On a robot's turret, a cable harness 23 mm thick comes up through the hollow swing axis and twists by 180° each way. This part encloses it above the turret and carries the lid in which the harness is gripped. It stands on a 6 mm foot plate with a 103 mm hole on the swing axis; M6 screws with 10 mm heads hold that plate, 69 mm to either side. The lid is 8 mm thick with an 86 mm opening, through which the harness is lowered with its plugs on. Below the foot plate's top the harness has 332 mm of free length, and its cables bear 400° of twist a metre. Castings and a clamp leave a space 130 mm square round the axis. Oil and dust are about; 400 are needed yearly.

The twist sets the length. At 400° a metre, half a turn needs 450 mm of free harness, and 332 mm lie below. A tube of 180 mm, with the lid, brings the total to 520 mm and the twist to about 350° a metre.

Square box tube of 110 mm with a 3 mm wall leaves 104 mm inside. That clears the foot's 103 mm hole and lets everything pass that came through the lid. Outside, it leaves 9 mm to the heads of the foot's screws and stays within the 130 mm space.

The load is only the harness and its grip, so S235 is ample, and it welds readily to foot and lid. The tube is sawn square at both ends and needs no other work before welding. It is painted afterwards.

The model, in build123d:

```python
"""Guard tube."""

import math
from collections import namedtuple
from build123d import *

GROOVE_W = 4
PITCH = {3: 0.5, 4: 0.7, 5: 0.8, 6: 1, 8: 1.25, 10: 1.5, 12: 1.75, 16: 2, 20: 2.5}
X, Y, Z, O = Vector(1, 0, 0), Vector(0, 1, 0), Vector(0, 0, 1), Vector(0, 0, 0)
GUARD_W = 110
GUARD_WALL = 3
GUARD_L = 180


def plane(at, out):
    """The plane at a point that looks along out; its x runs along the part's x where it can."""
    out = Vector(out)
    return Plane(at, x_dir=X if abs(out.X) < 1e-6 else Y if abs(out.Y) < 1e-6 else Z, z_dir=out)


def spots(at, out, pattern):
    return [plane(at, out).from_local_coords((a, b, 0)) for a, b in pattern]


def outline(corners):
    """A closed outline through corners (x, y) or (x, y, radius)."""
    points, ends, edges = [Vector(c[0], c[1]) for c in corners], [], []
    for k, p in enumerate(points):
        a, b = (points[k - 1] - p).normalized(), (points[(k + 1) % len(points)] - p).normalized()
        r, half = corners[k][2] if len(corners[k]) > 2 else 0, math.radians(a.get_angle(b)) / 2
        ends.append((p + a * (r / math.tan(half)), p + (a + b).normalized() * (r / math.sin(half) - r), p + b * (r / math.tan(half))) if r else (p,))
    for here, there in zip(ends, ends[1:] + ends[:1]):
        if len(here) == 3:
            edges.append(Edge.make_three_point_arc(*here))
        edges.append(Edge.make_line(here[-1], there[0]))
    return Wire(edges)


def turned(profile, at=O, axis=Z):
    """A profile of (radius, height[, fillet]) revolved about an axis."""
    with BuildPart() as body:
        revolve(Plane.XZ * Face(outline(profile)), Axis.Z)
    return plane(at, axis) * body.part.solid()


def drum(d, h0, h1, at=O, axis=Z, bore=0):
    return turned([(bore / 2, h0), (d / 2, h0), (d / 2, h1), (bore / 2, h1)], at, axis)


def oblong(w, h, r=0):
    return outline([(-w / 2, -h / 2, r), (w / 2, -h / 2, r), (w / 2, h / 2, r), (-w / 2, h / 2, r)])


def prism(wire, h0, h1, at=O, axis=Z):
    return plane(at, axis) * Solid.extrude(Pos(0, 0, h0) * Face(wire), Z * (h1 - h0))


Seat = namedtuple("Seat", "what at out d high cored mouth beyond", defaults=(0, 0, 0))
Mouth = namedtuple("Mouth", "what at out d")
RingSlot = namedtuple("RingSlot", "what at out ring")
Flat = namedtuple("Flat", "what at out w h high corner band", defaults=(0, 0))
Groove = namedtuple("Groove", "what at out bore high")
Undercut = namedtuple("Undercut", "what start d z0 z1")   # plunged on the lathe from the diameter "start" to d, outside or in a bore
LEAD_IN, MILL_R = 0.8, 10


def flat_corners(cut):
    w, h, c = cut.w / 2, cut.h / 2, cut.corner
    if not c:
        return [(w, -h), (w, h), (-w, h), (-w, -h)]
    return [(w, c - h), (w, h - c), (w - c, h), (c - w, h), (-w, h - c), (-w, c - h), (c - w, -h), (w - c, -h)]


def pitch_of(cut):
    return cut.fine or PITCH[cut.d]


def drill_d(cut):
    return round(cut.d - pitch_of(cut) + 0.001, 1) if cut.kind == "tapped" else cut.d - 0.2 * (cut.kind == "reamed")


def drilled_depth(cut):
    return cut.depth + (3 * pitch_of(cut) if cut.kind == "tapped" else 2 * (cut.kind == "reamed"))


def removed(cut):
    """The room that a machined feature takes."""
    if isinstance(cut, Flat):
        return [prism(outline([(*p, MILL_R) for p in flat_corners(cut)]), 0, cut.high, cut.at, cut.out)]
    if isinstance(cut, Groove):
        return [drum(cut.bore + 2 * GROOVE_W, 0, cut.high + 0.5, cut.at, cut.out, cut.bore)]
    if isinstance(cut, RingSlot):
        return [drum(cut.ring.groove, 0, cut.ring.slot, cut.at, cut.out)]
    if isinstance(cut, Undercut):
        return [drum(cut.d, cut.z0, cut.z1) if cut.d > cut.start else drum(cut.start + 1, cut.z0, cut.z1, bore=cut.d)]
    r = cut.d / 2
    if isinstance(cut, Mouth):
        return [turned([(0, -LEAD_IN - 1), (r - 1, -LEAD_IN - 1), (r + LEAD_IN + 0.2, 0.2), (0, 0.2)], cut.at, cut.out)]
    if isinstance(cut, Seat):
        lead = [(r, cut.mouth - LEAD_IN), (r + LEAD_IN + 0.2, cut.mouth + 0.2), (0, cut.mouth + 0.2)] if cut.mouth else [(r, cut.high), (0, cut.high)]
        return [turned([(0, -cut.beyond), (r, -cut.beyond), *lead], cut.at, cut.out)]
    core = drill_d(cut) / 2
    end, point = drilled_depth(cut), 0 if cut.kind == "flat" else core * math.tan(math.radians(31 if cut.kind in ("reamed", "pilot") else 20))
    step = [(core, -end), (core, -cut.depth)] if core < r else []
    return [turned([(0, -end - point), *step, (r, -cut.depth), (r, 0.5), (0, 0.5)], p, cut.out) for p in spots(cut.at, cut.out, cut.pattern)]


def machine(cuts):
    """Takes machined features out of the part that is being built."""
    if cuts:
        add([room for cut in cuts for room in removed(cut)], mode=Mode.SUBTRACT, clean=False)


wire = oblong(GUARD_W, GUARD_W, 2 * GUARD_WALL)
thickness = GUARD_L
windows = [oblong(GUARD_W - 2 * GUARD_WALL, GUARD_W - 2 * GUARD_WALL, GUARD_WALL)]
cuts = ()

with BuildPart() as piece:
    with BuildSketch():
        add(Face(wire))
        for window in windows:
            add(Face(window), mode=Mode.SUBTRACT)
    extrude(amount=thickness)
    machine(cuts)

result = piece.part
```
